The shoe's steel cleat stands on this piece of a pedal binding, which also holds down the cleat's nose, with 4 mm of height for it, and guides it to the middle. Measured from the point midway between its two M4 countersunk screws, on the aluminium seat, the screws lie 9.7 mm ahead and behind with 6 mm heads; ribs 0.9 high and 7.6 apart flank the middle; a lug has a recess 10.2 wide ending 24.8 ahead; and a pointer 2.3 wide on the centreline must stay visible while it moves between 14.5 and 19.4 ahead. Behind, a jaw's face that leans forward 22 degrees and crosses seat level at 21.9 must be stopped there, against about 280 N. It bears 1,000 N downward, 1,500 N once, and 150 N lifting at the nose, in mud; 400,000 a year.

The piece must fold tightly and then resist a steel cleat. Soft DC01 sheet, 1.9 mm thick, does the first in a progressive die, and case hardening does the second.

The front runs on into a tongue that is folded up and back, twice 90 degrees at a 1 mm radius, and becomes a hook 4 mm above the plate. Two arms of the hook are bent down 75 degrees to steer the nose. The hook's root is 9.4 wide and sits in the lug's recess, with 0.3 ahead of it, so a hard push forward ends on the lug.

A 7 mm waist passes between the ribs. The tail ends 21.1 behind the middle, where its top edge meets the leaning jaw. A slot 2.6 wide shows the pointer, with five ticks beside it. The countersinks leave 0.95 mm of straight hole under the screw heads.

The part in FreeCAD (millimetres):

```python
"""Cleat plate."""

import FreeCAD as App
import Part
from FreeCAD import Vector
from math import cos, radians, sin, tan

T, K = 1.9, 0.38  # thickness of cleat plate and jaw, place of the neutral fibre in a bend
SEAT_Z = 9.7
SCREW_Y = 9.7
HOOK_Y, HOOK_R, HOOK_RISE, HOOK_NECK = 21.6, 1, 2, 4.7
ARM_X, ARM_ANGLE, ARM_R = 8.5, 75, 2.2
PLATE_EDGE = [(7.5, -16.5, 1), (5.8, -14.5, 2), (5.3, -9.5, 10), (3.5, -3.7, 6), (3.5, 6.3, 3), (14.2, 5.2, 1.3), (14.2, 7.9, 1.3),
              (5, 12.4, 3.5), (5, 15.4, 2), (6.5, 17.3, 1.5), (6.5, 19.3, 1), (HOOK_NECK, 20.5, 1)]
HOOK_EDGE = [(HOOK_NECK, 21, 0), (7.8, 19.6, 3), (ARM_X, 16.5, 0), (14.6, 16.5, 1.2), (14.6, 12, 1.2), (ARM_X, 12, 0), (4.4, 13.6, 1), (2.7, 17.8, 1)]
SCREW_HOLE = 4.3
SCREW_HEAD = 6
GAUGE_W, GAUGE_FROM, GAUGE_TO = 2.6, 14.3, 19.65  # slot for the tension pointer
TICKS, TICK_X, TICK_Y, TICK_PITCH, TICK_SIZE = 5, 2.3, 13.8, 1.1, (1.4, 0.3, 0.2)
PIVOT_Y = -17.5
PIVOT_Z = 4.5
JAW_LEAN = 22
JAW_BACK = 7.9


def bend_run(angle, radius):
    """Length of flat that a bend takes up."""
    return radians(angle) * (radius + K * T)


def mirrored(half):
    """A whole outline from its right half."""
    return half + [(-x, y, r) for x, y, r in reversed(half)]


def outline(corners):
    """A closed wire from corners x, y, radius."""
    points = [Vector(x, y, 0) for x, y, _ in corners]
    edges = []
    for i, (_, _, r) in enumerate(corners):
        p = points[i]
        u = (points[i - 1] - p).normalize()
        v = (points[(i + 1) % len(points)] - p).normalize()
        half = u.getAngle(v) / 2
        start, end = p + u * (r / tan(half)), p + v * (r / tan(half))
        if i:
            edges.append(Part.makeLine(last, start))
        else:
            first = start
        if r:
            mid = p + (u + v).normalize() * (r / sin(half) - r)
            edges.append(Part.Arc(start, mid, end).toShape())
        last = end
    edges.append(Part.makeLine(last, first))
    return Part.Wire(edges)


PLATE_TOP = SEAT_Z + T
PLATE_TAIL = PIVOT_Y - (JAW_BACK - T) / cos(radians(JAW_LEAN)) + (PLATE_TOP - PIVOT_Z) * tan(radians(JAW_LEAN))
HOOK_Z = T + 2 * HOOK_R + HOOK_RISE  # underside of the hook
NECK_Y = HOOK_Y - 0.3  # where plate and hook meet the neck

# plate with screw holes, pointer slot and ticks
plate = Part.Face(
    outline(mirrored([(PLATE_EDGE[0][0], PLATE_TAIL, 1), *PLATE_EDGE, (HOOK_NECK, NECK_Y, 0)]))
).extrude(Vector(0, 0, T))
head_r = (SCREW_HEAD + 0.2) / 2
for y in (SCREW_Y, -SCREW_Y):
    plate = plate.cut(Part.makeCylinder(SCREW_HOLE / 2, T, Vector(0, y, 0)))
    plate = plate.cut(Part.makeCone(head_r, 0, head_r, Vector(0, y, T), Vector(0, 0, -1)))
gauge = Part.makeBox(GAUGE_W, GAUGE_TO - GAUGE_FROM, T, Vector(-GAUGE_W / 2, GAUGE_FROM, 0))
ticks = [
    Part.makeBox(*TICK_SIZE, Vector(TICK_X - TICK_SIZE[0] / 2, TICK_Y + i * TICK_PITCH - TICK_SIZE[1] / 2, T - TICK_SIZE[2]))
    for i in range(TICKS)
]
plate = plate.cut([gauge, *ticks])

# neck, bent up and back over the plate
neck_outer, neck_inner = HOOK_Y + HOOK_R + T, HOOK_Y + HOOK_R
neck = Part.Face(outline([
    (NECK_Y, 0, 0), (neck_outer, 0, HOOK_R + T), (neck_outer, HOOK_Z + T, HOOK_R + T), (NECK_Y, HOOK_Z + T, 0),
    (NECK_Y, HOOK_Z, 0), (neck_inner, HOOK_Z, HOOK_R), (neck_inner, T, HOOK_R), (NECK_Y, T, 0),
])).extrude(Vector(0, 0, 2 * HOOK_NECK))
neck.Placement = App.Placement(Vector(-HOOK_NECK, 0, 0), App.Rotation(Vector(1, 1, 1), 120))  # x, y to Y, Z

# hook without its arms
hook = Part.Face(
    outline(mirrored([(HOOK_NECK, NECK_Y, 0), *HOOK_EDGE[:3], *HOOK_EDGE[5:]]))
).extrude(Vector(0, 0, T))
hook.translate(Vector(0, 0, HOOK_Z))

# arms, bent down beside the hook
(arm_end, arm_y1, arm_corner), (_, arm_y0, _) = HOOK_EDGE[3:5]
arm_flat = arm_end - ARM_X - bend_run(ARM_ANGLE, ARM_R)
hinge = Vector(ARM_X, 0, HOOK_Z - ARM_R)
arm_bend = Part.Face(Part.makePolygon([
    Vector(ARM_X, arm_y0, HOOK_Z), Vector(ARM_X, arm_y1, HOOK_Z),
    Vector(ARM_X, arm_y1, HOOK_Z + T), Vector(ARM_X, arm_y0, HOOK_Z + T),
    Vector(ARM_X, arm_y0, HOOK_Z),
])).revolve(hinge, Vector(0, 1, 0), ARM_ANGLE)
arm_tip = Part.Face(outline([
    (ARM_X, arm_y0, 0), (ARM_X + arm_flat, arm_y0, arm_corner),
    (ARM_X + arm_flat, arm_y1, arm_corner), (ARM_X, arm_y1, 0),
])).extrude(Vector(0, 0, T))
arm_tip.translate(Vector(0, 0, HOOK_Z))
arm_tip.rotate(hinge, Vector(0, 1, 0), ARM_ANGLE)
arm = arm_bend.fuse(arm_tip)

result = plate.multiFuse([neck, hook, arm, arm.mirror(Vector(0, 0, 0), Vector(1, 0, 0))]).removeSplitter()
Part.show(result)
```
